Each end of a 40 kg battery module needs a removable cover inside a steel sleeve, 353.18 x 238.18 mm with 2.5 mm corners, sealing to IP65 and against 4 kPa of gas on a 5 mm foam ring that works at 25 to 40% squeeze. From the centre of the steel frame behind the foam, the sleeve ends 12.2 mm out, M4 nuts sit at ±160, ±76 mm, and the frame's 304 x 212 mm opening is free 8 mm deep, except in its lowest 9 mm. Handles hook in at the two upper screws, 98 N each, behind steel bridges of 24.8 x 19.5 x 2.66 mm that must end flush, and the lift has to reach the sleeve's top without shearing the screws; the cover may stand 2 mm out of the sleeve, and 60,000 are needed a year.

Stops, pockets and stiffening come in one piece if the cover is die cast, in A380 aluminium, and 60,000 a year pay for the die.

- **Seal:** four stops, 3.2 mm high, hold the foam at 36%. Gas pushes with 0.004 x 352 x 237 = 334 N, or 84 N a screw. The screws are 320 mm apart, so two inner beams, 16 mm deep, keep the long edges down between them. They reach 6 mm into the opening.
- **Lift:** pockets 6.5 mm deep give the hooks room. A ledge above each bridge catches it after 0.2 mm of upward slip. Pads on the top edge leave 0.2 mm to the sleeve and touch before the screws' shanks, which have 0.6 mm in the cover's holes. The upper screws' countersunk heads have no play in the bridges, so their share of the lift is to be tested.
- **Wall:** mostly 2.2 mm, with a 3.5 mm rim. Twenty outer ribs, 2 mm high, stiffen it from top to bottom; the outermost are shorter, to clear the pockets.

The outline leaves 0.5 mm all round, and draft is 1.5 to 3 degrees.

CAD program (build123d, mm):

```python
"""End cover. +y is up and +z points out of the sleeve; z = 0 is the rim's face on the foam, 3.2 mm out from the frame."""

from build123d import *

def corners(length, width):
    return [(i * length / 2, j * width / 2) for j in (-1, 1) for i in (-1, 1)]


def spaced(count, pitch):
    return [(k - (count - 1) / 2) * pitch for k in range(count)]


DEPTH = 355
HEIGHT = 240
SHEET, BEND_R = 0.91, 2.5
COVER_T, COVER_WALL, COVER_RIM, COVER_GAP, CAST_DRAFT = 9, 2.2, 3.5, 0.5, 3
RIB_YS, RIB_W, RIB_TOP_W, RIB_H, RIB_RAMP = spaced(20, 17.5), 9, 5, 2, 10
RIB_LONG, RIB_SHORT = 200, 112
COVER_SCREWS = corners(320, 152)
POCKET_SIZE, POCKET_R, POCKET_H = (26, 38), 9, 6.5
SINK_D, SINK_H = 10, 3
COVER_HOLE = 5.8  # at the face; its draft leaves 5.2 at the frame
BEAM_SIZE, BEAM_H, BEAM_PITCH = (298, 3.4), 16, 184  # inner ribs that keep the long edges on the gasket
LEDGE_T, LIFT_PAD = 3, (60, 0.3, 4)  # a lift goes from bridge to ledge, and from pad to the sleeve's top, past the screws
BRIDGE_SIZE = (24.8, 19.5)
BRIDGE_T = 2.66
STOP_D = 8
END_SEALED = 3.2
INSIDE = (DEPTH - 2 * SHEET, HEIGHT - 2 * SHEET)
COVER_SIZE = tuple(v - 2 * COVER_GAP for v in INSIDE)


def grown(size, by):
    return size[0] + 2 * by, size[1] + 2 * by


lower, upper = COVER_SCREWS[:2], COVER_SCREWS[2:]
face, back, floor = (Plane.XY.offset(COVER_T - v) for v in (0, COVER_WALL, POCKET_H))
with BuildPart() as cover:
    with BuildSketch():
        RectangleRounded(*COVER_SIZE, BEND_R)
    extrude(amount=COVER_T, taper=CAST_DRAFT / 2)
    with BuildSketch() as hollow:  # the rim and a land round each screw press on the gasket
        Rectangle(*grown(COVER_SIZE, -COVER_RIM))
        with Locations(*upper):
            Rectangle(*grown(POCKET_SIZE, COVER_WALL), mode=Mode.SUBTRACT)
        fillet([v for v in hollow.vertices() if abs(v.X) < upper[1][0]], POCKET_R + COVER_WALL)
        fillet(hollow.vertices().group_by(lambda v: abs(v.X))[-1], 2)
    extrude(amount=COVER_T - COVER_WALL, taper=CAST_DRAFT, mode=Mode.SUBTRACT)
    with BuildSketch(back), Locations(*lower):
        Circle(SINK_D / 2 + 3)
    extrude(amount=COVER_WALL - COVER_T, taper=CAST_DRAFT)
    with BuildSketch(back), GridLocations(0, BEAM_PITCH, 1, 2):
        RectangleRounded(*BEAM_SIZE, 1.5)
    extrude(amount=-BEAM_H, taper=CAST_DRAFT)
    fillet([e for e in cover.edges() if back.contains(e.center())], 1)
    pad_l, pad_t, pad_h = LIFT_PAD
    with BuildSketch(), Locations((0, COVER_SIZE[1] / 2)), GridLocations(COVER_SIZE[0] - pad_l - 10, 0, 2, 1):
        Rectangle(pad_l, 2 * pad_t)
    extrude(amount=pad_h, taper=CAST_DRAFT / 2)
    with BuildSketch(), Locations(*COVER_SCREWS):  # stops against the frame
        Circle(STOP_D / 2)
    extrude(amount=-END_SEALED, taper=CAST_DRAFT)
    for y in RIB_YS:
        length = RIB_LONG if y in RIB_YS[2:-2] else RIB_SHORT
        with BuildSketch(face), Locations((y, 0)):
            Rectangle(RIB_W, length)
        with BuildSketch(face.offset(RIB_H)), Locations((y, 0)):
            Rectangle(RIB_TOP_W, length - 2 * RIB_RAMP)
        loft(ruled=True)
    with BuildSketch(face), Locations(*upper):  # a carrying handle hooks in here, behind the bridge
        RectangleRounded(*POCKET_SIZE, POCKET_R)
    extrude(amount=-POCKET_H, taper=CAST_DRAFT, mode=Mode.SUBTRACT)
    with BuildSketch(floor), Locations(*upper):  # the bridge's seat
        Rectangle(POCKET_SIZE[0] + 1, STOP_D)
    extrude(amount=POCKET_H - BRIDGE_T, taper=CAST_DRAFT)
    with BuildSketch(floor), Locations(*upper), Locations((0, (BRIDGE_SIZE[1] + LEDGE_T) / 2)):
        Rectangle(POCKET_SIZE[0] + 1, LEDGE_T)
    extrude(amount=POCKET_H - 1, taper=CAST_DRAFT)
    with BuildSketch(face), Locations(*lower):
        Circle(SINK_D / 2)
    extrude(amount=-SINK_H, taper=CAST_DRAFT, mode=Mode.SUBTRACT)
    with BuildSketch(face), Locations(*COVER_SCREWS):
        Circle(COVER_HOLE / 2)
    extrude(amount=-COVER_T - END_SEALED, taper=CAST_DRAFT / 2, mode=Mode.SUBTRACT)

result = cover.part
```
